- Carries a self-driving wheelchair's electronics over its batteries, and swings up, leads attached, to let them out.
- Datum: hinge axis at the rear, chair's centre; x to the left, y forward.
- Hinge: two rubber bushes, faces 252 mm apart, M5 pins. Front rests: M4 rubber buffers at (±117, 257), tops 12 below the axis.
- M4 units, centre and hole offsets: computer (−32, 227), ±55 by ±50; USB hub (75, 187), y ±12; inertial unit (85, 117), x ±11; router (−60, −6), x ±28; converters (16, −6) and (76, −6), y ±16; 60 mm fan (75, 260), ±25 square.
- M3 circuit board (−26, 98): ±85 by ±53, and y ±34.
- Load: about 2 kg, with driving vibration.
- Room: 260 wide between posts; battery leads 25 below the axis.
- 50 a year.

The tray must be flat for many units, stiff from hinge to buffers, and light enough to lift with one hand. I use 2 mm 5052-H32, laser-cut so that every mounting hole comes in the same cut and a changed unit costs only a new drawing.

The plate is 252 mm wide, filling the space between the bushes, and 344 mm long. Both long edges are bent up 20 mm. These lips stiffen the span, and they also hold the hinge: a 5.2 mm eye in each, 12 mm above the underside, needs no separate bracket. The eyes are drilled after bending, so that bend tolerance doesn't put them out of line.

The front and rear edges stay flat, so leads cross the rear one, 48 mm behind the hinge axis. Raising the tray upright moves that edge about 70 mm, against 420 at the front, so each lead needs a loop there with slack for it. A 56 mm hole under the fan lets it draw air through the plate. The underside clears the battery leads by 13 mm, enough for button-head screws.

The model, in build123d:

```python
"""Electronics tray, with its underside on z = 0 and its front toward -y.
The hinge axis lies at y = -118, z = 12, so a place that the brief puts at y forward of the axis is at -118 - y here; x is the same."""

import math
from collections import namedtuple
from build123d import *

X, Y, Z = Vector(1, 0, 0), Vector(0, 1, 0), Vector(0, 0, 1)
UP = (Align.CENTER, Align.CENTER, Align.MIN)
LEFT, RIGHT = SIDES = (1, -1)
CLEAR = {3: 3.4, 4: 4.5, 5: 5.5, 6: 6.6, 8: 9, 10: 11}
Drill = namedtuple("Drill", "at along d depth kind", defaults=["plain"])  # kind: plain, tap or ream


def corners(dx, dy):
    return [(i * dx, j * dy) for j in (-1, 1) for i in (-1, 1)]


def grid(xs, ys):
    return [(x, y) for y in ys for x in xs]


def facing(origin, z):
    return Location(Plane(origin, z_dir=z))


def down(spots, top, d, depth, kind="plain"):
    """Holes drilled along -z from the height top."""
    return [Drill((x, y, top), -Z, d, depth, kind) for x, y in spots]


TAB = 4
TRAY_TAB_Z, TRAY_MOUNT_X, TRAY_MOUNT_Y, TRAY_PIVOT_Y, TRAY_PIVOT_Z = 252, 117, -375, -118, 283
THIN = 2  # the tray's sheet
TRAY_HALF, TRAY_FRONT, TRAY_REAR, TRAY_LIP, BUFFER = 126, -414, -70, 20, 15
TRAY_Z = TRAY_TAB_Z + TAB + BUFFER
TRAY_MOUNTS = [(s * TRAY_MOUNT_X, TRAY_MOUNT_Y) for s in SIDES]
Unit = namedtuple("Unit", "size at screws sockets fins posts", defaults=[(), 0, ()])
COMPUTER = Unit((140, 130, 58), (-32, -345), corners(55, 50), grid(range(-55, 56, 22), (-57, 57)), 15)
USB_HUB = Unit((50, 60, 22), (75, -305), [(0, -12), (0, 12)], [*corners(11, 22), (0, 0)])
INERTIAL_UNIT = Unit((36, 36, 18), (85, -235), [(-11, 0), (11, 0)], [(0, 0)])
ROUTER = Unit((83, 74, 25), (-60, -112), [(-28, 0), (28, 0)], [*corners(19, 29), (0, 29)])
CONVERTER_19V = Unit((50, 74, 32), (16, -112), [(0, -16), (0, 16)], [(0, -29), (0, 29)], 6)
CONVERTER_12V = CONVERTER_19V._replace(at=(76, -112), sockets=corners(11, 29))
TRAY_UNITS = (COMPUTER, USB_HUB, INERTIAL_UNIT, ROUTER, CONVERTER_19V, CONVERTER_12V)
FAN = 60
FAN_AT = (75, -378)
FAN_SCREWS = corners(25, 25)
BOARD_AT = (-26, -216)
BOARD_SCREWS = [*corners(85, 53), (0, -34), (0, 34)]


def rod(at, direction, d, length, mode=Mode.ADD):
    with Locations(facing(at, direction)):
        Cylinder(d / 2, length, align=UP, mode=mode)


def drill(holes):
    for hole in holes:
        rod(hole.at, hole.along, hole.d, hole.depth, Mode.SUBTRACT)


def shape(points, radii=0, plane=Plane.XY):
    """A polygon with rounded corners: one radius for all, or one for each."""
    radii = radii if isinstance(radii, (list, tuple)) else [radii] * len(points)
    with BuildSketch(plane) as sketch:
        with BuildLine():
            Polyline(*points, close=True)
        make_face()
        for corner, r in zip(points, radii):
            if r:
                fillet(sketch.vertices().sort_by_distance((*corner, 0))[0], r)
    return sketch.sketch


def bent(line, t, plane, radius=None):
    """The section of sheet t thick along a middle line, bent to this inside radius, or else to one of t."""
    line = [Vector(p) for p in line]
    ways = [(b - a).normalized() for a, b in zip(line, line[1:])]
    normals = [Vector(-w.Y, w.X) for w in ways]
    steps = [normals[0], *[(a + b) / (1 + a.dot(b)) for a, b in zip(normals, normals[1:])], normals[-1]]
    turns = [0, *[math.copysign(1, a.cross(b).Z) for a, b in zip(ways, ways[1:])], 0]
    faces = [[((p + n * side * t / 2).X, (p + n * side * t / 2).Y, abs(turn) * ((radius or t) + t * (1 - side * turn) / 2)) for p, n, turn in zip(line, steps, turns)] for side in (1, -1)]
    outline = faces[0] + faces[1][::-1]
    return shape([p[:2] for p in outline], [p[2] for p in outline], plane)


TRAY_EYES = [Drill((s * TRAY_HALF, TRAY_PIVOT_Y, TRAY_PIVOT_Z - TRAY_Z), -s * X, 5.2, THIN) for s in SIDES]


def spread(at, spots):
    return [(at[0] + x, at[1] + y) for x, y in spots]


side = TRAY_HALF - THIN / 2
with BuildPart() as tray:
    extrude(bent([(-side, TRAY_LIP), (-side, THIN / 2), (side, THIN / 2), (side, TRAY_LIP)], THIN, Plane.XZ.offset(-TRAY_REAR)), TRAY_REAR - TRAY_FRONT, dir=-Y)
    drill(down([*TRAY_MOUNTS, *spread(FAN_AT, FAN_SCREWS), *[p for unit in TRAY_UNITS for p in spread(unit.at, unit.screws)]], THIN, CLEAR[4], THIN))
    drill(down(spread(BOARD_AT, BOARD_SCREWS), THIN, CLEAR[3], THIN) + down([FAN_AT], THIN, FAN - 4, THIN) + TRAY_EYES)

result = tray.part
```
